An aluminium air manifold has to be screwed to the flat top of a steel vacuum tank without piercing the tank. This part goes between them and is welded to the tank.

Datum: the manifold's centre, seen from above.

- Manifold: 130 × 40 × 25 mm. Two M5 × 30 screws pass down through it at (−18.5, −14) and (18.5, 14).
- A vacuum switch screws into the manifold's rear face and lies over the tank. It sweeps a 27.1 mm circle as it turns, about an axis 12.5 mm above the manifold's underside.
- The tank's flat top begins 25.5 mm in front of the datum.
- The tank's right end plate stands 4 mm above the flat top, from 62 to 70 mm to the right of the datum, so the manifold's end lies over it.

The loads are only the manifold's weight and a spanner's pull. Painted with the tank. 60 a year.

The tank's end plate decides the least height: the manifold must be raised by more than 4 mm to pass over it. The switch needs less. It sweeps a radius of 13.6 mm about an axis only 12.5 mm above the manifold's underside, so directly on the tank it would foul by about 1 mm. An 8 mm pad leaves 4 mm above the end plate, and 6.9 mm between the switch and the tank.

The same thickness suits the screws. They reach 5 mm into the pad and stop 3 mm above the tank, whose wall stays whole and airtight.

The pad is 74 × 44 mm. In length it covers both screws with 18.5 mm to spare at each end. Its front edge lies 22 mm from the datum, which leaves 3.5 mm of flat tank for the weld. The corners have a 3 mm radius.

The middle of the rear edge has a notch 16 mm wide and 3 mm deep, cut with the outline. That edge stands out 2 mm behind the manifold, right under the switch's hexagon, which sweeps 1.1 mm lower than the pad's top, so a plain edge would foul it. At the height of the pad's top the sweep is 10.5 mm wide, which leaves more than 2 mm on each side in the notch. The notch ends 1 mm in front of the hexagon, under the manifold.

It is laser cut from S235 plate, the same steel as the tank, then drilled and tapped M5. The threads are masked before painting.

CAD program (CadQuery, mm):

```python
"""Manifold pad."""

import cadquery as cq

MANIFOLD = (130, 40, 25)
MANIFOLD_PAD_T = 8
TAP_PITCH = 37
MANIFOLD_SCREW_Y = 14
MANIFOLD_SCREWS = [(-TAP_PITCH / 2, -MANIFOLD_SCREW_Y), (TAP_PITCH / 2, MANIFOLD_SCREW_Y)]
size = (2 * TAP_PITCH, MANIFOLD[1] + 4, MANIFOLD_PAD_T)
thread = 5
spots = MANIFOLD_SCREWS
NOTCH_W, NOTCH_DEPTH = 16, 3  # in the rear edge, clear of the vacuum switch's hexagon

notch = (
    cq.Workplane("XY")
    .center(0, size[1] / 2)
    .rect(NOTCH_W, 2 * NOTCH_DEPTH)
    .extrude(size[2])
)

result = (
    cq.Workplane("XY")
    .box(*size, centered=(True, True, False))
    .edges("|Z")
    .fillet(3)
    .cut(notch)
    .cut(cq.Workplane("XY").pushPoints(spots).circle(thread / 2).extrude(size[2]))
)
```
